The rear part of a laboratory instrument's roof is open and needs a lid that service staff can take off. Measure from the instrument's centre, with the bench at z 0 and the front toward −y.

The front housing ends at y −92, with its top at z 360 and its edge at x −183 rounded to 2.5 mm; the lid must continue that surface. Side panels end at z 321.5, with their outer faces at x ±183. Below lies a steel deck, its top at z 351 and its sides at x ±176 (±170 in front of y −70 and behind y 165), with screw heads up to 3 mm high. It is 1.5 mm thick, starts at y −124 and has an opening from x −140 to 110 and y −85 to 55. The chassis back has its outer face at y 220.5 and M3 threads at x ±120, z 335. The lid may reach y 230.

People will lean on it and wipe it with ethanol. Quantity: 800 a year, so keep the tool cheap.

The lid must match a painted front housing in shape and colour, at a volume too low for a large injection tool. Cast polyurethane with the same paint does both.

It is a shell from z 322 to 360 with a 4 mm roof. The front is left open under the roof, which meets the front housing with a gap of 0.5 mm. The skirt stands 0.5 mm above the side panels and flush with them. Its inside has 1° of draft, and the outer edges are rounded to 2.5 mm. At x 183 this leaves a small step to the front housing's square edge.

Four 16 mm pads under the roof stand on the deck, at x ±165, y −60 and 180. They are 5 mm high, so the unloaded roof clears the screw heads by 2 mm, and a hand leaning near them loads the steel deck instead of the skirt.

On these four pads alone, the middle of the roof would be too weak to lean on. Even if all four edges of its 358 x 312 mm span were supported, 100 N would bend it by 0.0131 x 100 x 312² / 12,200 = 10 mm (stiffness in N mm, for a modulus of 2000 MPa), so it would land on the screw heads and the deck. The roof therefore also stands on a lip under the front edge, 4 mm thick and 5 mm deep, from x −165 to 165, and on six more 16 mm pads at x −80, 0 and 80, y 65 and 145. Between these pads and the skirt, 100 mm apart, 100 N bends the roof by about 0.0165 x 100 x 100² / 12,200 = 1.4 mm, less than the 2 mm above the screw heads. Over the deck's opening, 100 N still bends the roof by 0.0165 x 100 x 155² / 12,200 = 3.2 mm between lip and pads. The deck gives too: half the load bends its 39 mm strip in front of the opening by 50 x 250³ / (192 x 210,000 x 11.4) = 1.7 mm even if the strip's ends are held firmly, and the edge behind the opening by roughly as much. That makes about 5 mm, with no screw heads beneath.

Two M3 screws enter through the back. Pads behind their 3.4 mm holes reach the chassis at y 220.5, so that tightening doesn't bend the wall. A slide in the mould serves the back.

The model, in CadQuery:

```python
"""Top cover."""

import cadquery as cq

HALF = 183
BACK = 225
SEAM = -92
SKIRT = 322
DECK = 351
TOP = 360
WALL = 4
REAR = 220.5
LID_SCREWS = [(-120, 335), (120, 335)]  # x, z

cover = (
    cq.Workplane("XY", origin=(0, SEAM + 0.5, SKIRT))
    .box(2 * HALF, BACK - SEAM - 0.5, TOP - SKIRT, centered=(True, False, False))
    .edges("(>Z or >Y) and (not <Y) and (not <Z)")
    .fillet(2.5)
)

cavity = (
    cq.Workplane("XY", origin=(0, 0, SKIRT))
    .rect(2 * (HALF - WALL), 2 * (BACK - WALL) + 0.6)
    .extrude(TOP - WALL - SKIRT, taper=1)
)

# pads on the deck
pads = (
    cq.Workplane("XY", origin=(0, 0, DECK))
    .pushPoints(
        [(x, y) for x in (-165, 165) for y in (-60, 180)]
        + [(x, y) for x in (-80, 0, 80) for y in (65, 145)]
    )
    .circle(16 / 2)
    .extrude(TOP - WALL - DECK)
)

# lip on the deck, under the front edge
lip = (
    cq.Workplane("XY", origin=(0, SEAM + 0.5, DECK))
    .box(2 * 165, WALL, TOP - WALL - DECK, centered=(True, False, False))
)

screw_blocks = (
    cq.Workplane("XY", origin=(0, 0, SKIRT))
    .pushPoints([(x, REAR) for x, _ in LID_SCREWS])
    .box(16, BACK - 3 - REAR, TOP - WALL - SKIRT, centered=(True, False, False))
)

screw_holes = (
    cq.Workplane("XZ", origin=(0, BACK, 0))
    .pushPoints(LID_SCREWS)
    .circle(3.4 / 2)
    .extrude(BACK - REAR)
)

result = cover.cut(cavity).union(pads).union(lip).union(screw_blocks).cut(screw_holes)
```
